- Branches a pressure gauge off a vertical high-purity gas line, just after its regulator.
- Three fittings are orbital-welded to it: one above and one below, in line, and one in front, square to them. Their ends lie 15.5 mm from the point where the axes cross.
- Each fitting is 6.35 mm outside with a 4.6 mm bore.
- The welding head has to close round a plain 6.35 mm stub beside every joint.
- Inert gas at up to 6 bar, 50 standard l/min; 15 bar proof.
- Leakage is limited to 1 × 10⁻⁸ mbar l/s of helium per joint, and bores to Ra 0.3 µm.
- It hangs between its welds in a clean room, with no other support.
- 60 a year.

Three welds and a clean bore decide this part; pressure hardly matters. At 15 bar the run's stubs see 1.5 × 4.6 / (2 × 0.875) = 4 MPa.

At 60 a year it is milled from flat bar in 316L, the low-carbon grade that suits welding, and its three stubs are turned. Being one piece, it adds no joints beyond the three that the fittings need.

The middle is an 11 mm cube. That leaves 10 mm of plain stub on each side for the welding head. The run is bored 4.6 mm straight through, and the branch 4.6 mm down to it, so all three welds join equal walls without a step. A 4.4 mm branch would set a 0.975 mm wall against the fitting's 0.875 mm, and leave a 0.1 mm step all round inside the weld.

With 50 l/min at 5 bar, gas moves through the run at 50 / 6 = 8.3 l/min over 16.6 mm², or about 8 m/s. The bores are electropolished to meet the finish.

The model, in build123d:

```python
"""Small weld tee. The axes cross at the origin; Y points up the line, and Z to the front, along the branch."""

import math
from build123d import *

DRILL_POINT = 0.3  # height of a 118 degree point, in diameters

class SMALL_TUBE:
    """1/4 x 0.035 inch."""
    d, wall = 6.35, 0.9


class SMALL_SEAL:
    """The fittings' tube and bore, the tee's block, and its run's length from the centre."""
    tube, bore, block, run = SMALL_TUBE, 4.6, 11, 15.5


WELD_END = 6
BRANCH, BRANCH_BORE = SMALL_SEAL.run, SMALL_SEAL.bore  # the branch's length from the centre, and its bore, the same as its fitting's
UPWARD = Rot(-90, 0, 0)


def barrel(d, z0, z1, mode=Mode.ADD):
    with Locations((0, 0, (z0 + z1) / 2)):
        Cylinder(d / 2, abs(z1 - z0), mode=mode)


def taper(d0, z0, d1, z1, mode=Mode.ADD):
    (low, d_low), (high, d_high) = sorted([(z0, d0), (z1, d1)])
    with Locations((0, 0, (low + high) / 2)):
        Cone(d_low / 2, d_high / 2, high - low, mode=mode)


def bore(d, z0, z1):
    barrel(d, z0, z1, Mode.SUBTRACT)


def drill(d, mouth, floor):
    """A blind hole with the drill's point."""
    bore(d, mouth, floor)
    taper(d, floor, 0, floor + math.copysign(DRILL_POINT * d, floor - mouth), Mode.SUBTRACT)


def weld_end(seal, end):
    """Opens a fitting's end to the tube's wall, for the orbital weld."""
    if seal.bore < seal.tube.d - 2 * seal.tube.wall:
        drill(seal.tube.d - 2 * seal.tube.wall, end, end - math.copysign(WELD_END, end))


seal = SMALL_SEAL

with BuildPart() as tee:
    Box(seal.block, seal.block, seal.block)
    barrel(SMALL_TUBE.d, 0, BRANCH)
    with Locations(UPWARD):
        barrel(seal.tube.d, -seal.run, seal.run)
        bore(seal.bore, -seal.run, seal.run)
        for end in (-seal.run, seal.run):
            weld_end(seal, end)
    bore(BRANCH_BORE, 0, BRANCH)

result = tee.part
```
